This is the sliding bar in a winding machine's tailstock that presses a live centre into the end of a rotating cylinder.

It must:
- slide in a bronze bush 80 long, whose bore is about 40.025 once pressed in, over a stroke of 90, and stay in the bush's full length throughout;
- carry a live centre with a straight shank, 24 across and 50 long, seated 170 in front of the bush's front face when fully out;
- take an air cylinder's rod, M16 with 25 of thread, whose shoulder then stands 170 behind that same face;
- pass on 1,180 N of thrust, and bear 165 N sideways where the centre meets the cylinder's shaft, 235 in front of the bush;
- keep its surface under dripping resin and glass dust for years of daily strokes.

Sixty a year.

Glass dust in a bronze bush wears a soft bar quickly, so the surface has to be hard. C45 bright bar suits that, 45 across, as a bar of 40 leaves 0.05 mm at most to grind: the ends are turned, and the outside to 40.3, then the outside is hardened by induction and ground to 39.95. That leaves about 0.075 mm of play in the bush.

The two neighbours put the end faces 170 in front of and 170 behind the bush's front, so the bar is 340 long. Drawn back by 90 it still fills all 80 of the bush.

The front has a 24 mm bore, 53 deep, so the centre's shank presses in and its collar seats on the face before the shank bottoms. The back has an M16 thread 30 deep for the rod's 25.

Left solid between the two, the bar is stiff: 165 N at 235 mm gives 39 N m, 6 MPa and about 0.03 mm of bending at the tip. The play counts for more: 0.075 mm over the bush's 80 lets the tip go up to 0.26 mm off the axis.

The model, in FreeCAD:

```python
"""Quill, drawn out. z runs from the live centre's end back to the rod's; the bush's front face is at z = -20."""

import FreeCAD as App
import Part
from FreeCAD import Vector

Z = Vector(0, 0, 1)
PITCH_OF = {3: 0.5, 4: 0.7, 5: 0.8, 6: 1, 8: 1.25, 10: 1.5, 12: 1.75, 16: 2, 20: 2.5}  # ISO coarse threads
LEAD = 1  # chamfer of the bar's outer ends
QUILL_D = 40
QUILL_Z = (-190, 150)
CENTRE_SHANK, CENTRE_DEEP = 24, 50


def bore(shape, points, d, way, deep):
    """Holes from the points along way."""
    return shape.cut([Part.makeCylinder(d / 2, deep, Vector(*p), way) for p in points])


def blind_tap(shape, points, d, way, deep):
    """Tapped holes that end in the metal: the thread, and the core hole three pitches further."""
    shape = bore(shape, points, d, way, deep)
    return bore(shape, points, round(d - PITCH_OF[d], 1), way, deep + 3 * PITCH_OF[d])


QUILL_FIT = QUILL_D - 0.05

p = Part.makeCylinder(QUILL_FIT / 2, QUILL_Z[1] - QUILL_Z[0], Vector(0, 0, QUILL_Z[0]))
p = p.makeChamfer(LEAD, [e for e in p.Edges if isinstance(e.Curve, Part.Circle)])
p = bore(p, [(0, 0, QUILL_Z[0])], CENTRE_SHANK, Z, CENTRE_DEEP + 3)
p = blind_tap(p, [(0, 0, QUILL_Z[1])], 16, Z * -1, 30)

result = p.removeSplitter()
Part.show(result)
```
